A 63 g quadcopter needs a propeller that turns anticlockwise seen from above, driven directly by its motor.

- The shaft is 1.5 mm in diameter and stands 7.0 mm above the 3 mm seat on which the hub rests. It is plain, with no thread or flat.
- The next propeller, of equal size, turns on an axis 74.2 mm away. At the blades' height, the camera hood comes to 35 mm from the front rotor's axis.
- Full throttle: 1.1 N of thrust at 38,000 rpm, with at most 6.6 mN·m from the motor. Power is scarce, so the disc should be large.
- The pilot changes it with hand tools.
- Use is outdoors at 0 to 40 °C, with frequent strikes on grass.
- Our presses don't fill polycarbonate thinner than 1 mm.
- Two per craft, 40,000 a year.

Large discs need less power for the same thrust, and 65 mm still leaves 9.2 mm to the neighbour and 2.5 mm to the camera hood, which allows no much larger disc. The pitch is about 38 mm over the outer half of the two blades.

Measured square to their faces, they thin from 1.1 mm at the root to 0.75 mm at the tip, with a 0.35 mm trailing edge. Polycarbonate won't fill that here, so the propeller is moulded in PA6, which also bends well in a strike. At 38,000 rpm a 0.18 g blade, centred 16 mm out, pulls with about 45 N, or 11 MPa at its root.

A plain shaft leaves only friction to carry the torque. The bore is 1.56 mm, with three ribs on a 1.42 mm circle that the shaft crushes over about 6 mm. This needs no screw and forgives moulding spread better than a full press fit. The grip when warm and damp has little margin and must be tested. A cone at the mouth guides the shaft in.

CAD program (build123d, mm):

```python
"""Propeller CCW."""

from functools import cache
from build123d import *

BOTTOM = (Align.CENTER, Align.CENTER, Align.MIN)
LEAD_IN = 0.3
PROP_D, HUB_D, HUB_H = 65, 4.4, 8.1
HUB_BAND = (3.7, 6.4)  # the hub is drafted both ways from the blades' roots
PROP_BORE = 1.56
PROP_BORE_DEPTH = 7.3
CRUSH_RIBS, CRUSH_RIB_R, CRUSH_D = 3, 0.25, 1.42  # they are pressed on the 1.5 mm shaft and carry the motor's torque
BLADE_EDGE = 0.35  # the trailing edge; the leading edge is round
AEROFOIL = [(0, 0, 0), (0.35, 0.85, 0.7), (0.7, 0.9, 1), (0.92, 0.35, 0.6)]
BLADE_ROWS = [(0.9, 3, 2.9, 5.1, 1.5), (5.4, 5.7, 3.7, 5.2, 1.35), (9.9, 7.3, 3.6, 5.3, 1.2), (14.4, 7.8, 3.1, 5.4, 1.1),
              (18.9, 7.6, 2.4, 5.5, 1), (23.4, 6.9, 1.8, 5.6, 0.9), (28, 5.6, 1.2, 5.7, 0.85), (PROP_D / 2, 3.7, 0.7, 5.8, 0.75)]
BLADE_CAMBER, BLADE_TIP_R = 0.035, 1.2


def outline(corners, r=0):
    """A sketch through corners (x, y), each rounded by its own third number or by r."""
    turning = sum(a[0] * b[1] - b[0] * a[1] for a, b in zip(corners, [*corners[1:], corners[0]]))
    corners = [(x, y, own[0] if own else r) for x, y, *own in (corners if turning > 0 else corners[::-1])]
    with BuildSketch() as shape:
        Polygon(*(c[:2] for c in corners), align=None)
        for radius in sorted({c[2] for c in corners} - {0}):
            these = [Vector(x, y) for x, y, own in corners if own == radius]
            fillet([v for v in shape.vertices() if any((Vector(v) - p).length < 1e-4 for p in these)], radius)
    return shape.sketch


def turned(profile, centre=(0, 0)):
    """A solid of revolution about an upright axis, from corners (r, z)."""
    with BuildPart() as solid:
        with BuildSketch(Plane(origin=(*centre, 0), x_dir=(1, 0, 0), z_dir=(0, -1, 0))):
            add(outline(profile))
        revolve(axis=Axis((*centre, 0), (0, 0, 1)))
    return solid.part


def blade_line(row, side, hand):
    """Points (y, z) from the trailing to the leading edge, on the blade's back (side 1), face (-1) or middle (0)."""
    _, width, rise, middle, thick = row
    points = []
    for along, arch, fat in AEROFOIL:
        half = (BLADE_EDGE + fat * (thick - BLADE_EDGE)) / 2
        points.append((hand * (along - 0.5) * width, middle + (along - 0.5) * rise + arch * BLADE_CAMBER * width + side * half))
    return [*points, (hand * width / 2, middle + rise / 2)]


@cache
def blade(hand):
    with BuildPart() as body:
        for row in BLADE_ROWS:
            back, face = blade_line(row, 1, hand), blade_line(row, -1, hand)
            with BuildSketch(Plane.YZ.offset(row[0])):
                with BuildLine():
                    Spline(*back, *face[-2::-1])
                    Line(face[0], back[0])
                make_face()
        loft()
        tip, half = PROP_D / 2 - 0.1, BLADE_ROWS[-1][1] / 2
        with BuildSketch():
            add(outline([(0, -HUB_H), (tip - 9, -HUB_H), (tip, 0.1 - half, BLADE_TIP_R), (tip, half - 0.1, BLADE_TIP_R), (tip - 9, HUB_H), (0, HUB_H)]))
        extrude(amount=HUB_H, mode=Mode.INTERSECT)  # rounds the tip
    return body.part


def propeller(hand):
    """Two blades on a push-on hub; hand 1 turns anticlockwise seen from above."""
    with BuildPart() as prop:
        add(turned([(0, 0), (HUB_D / 2 - 0.15, 0), *((HUB_D / 2, z) for z in HUB_BAND), (HUB_D / 2 - 0.05, HUB_H, 1), (0, HUB_H)]))
        with PolarLocations(0, 2):
            add(blade(hand))
        with BuildSketch():
            Circle(PROP_BORE / 2)
            with PolarLocations(CRUSH_D / 2 + CRUSH_RIB_R, CRUSH_RIBS):
                Circle(CRUSH_RIB_R, mode=Mode.SUBTRACT)
        extrude(amount=PROP_BORE_DEPTH, mode=Mode.SUBTRACT)
        Cone(PROP_BORE / 2 + LEAD_IN, PROP_BORE / 2 - LEAD_IN, 4 * LEAD_IN, align=BOTTOM, mode=Mode.SUBTRACT)
    return prop.part


@cache
def make_propeller_ccw():
    return propeller(1)


result = make_propeller_ccw()
```
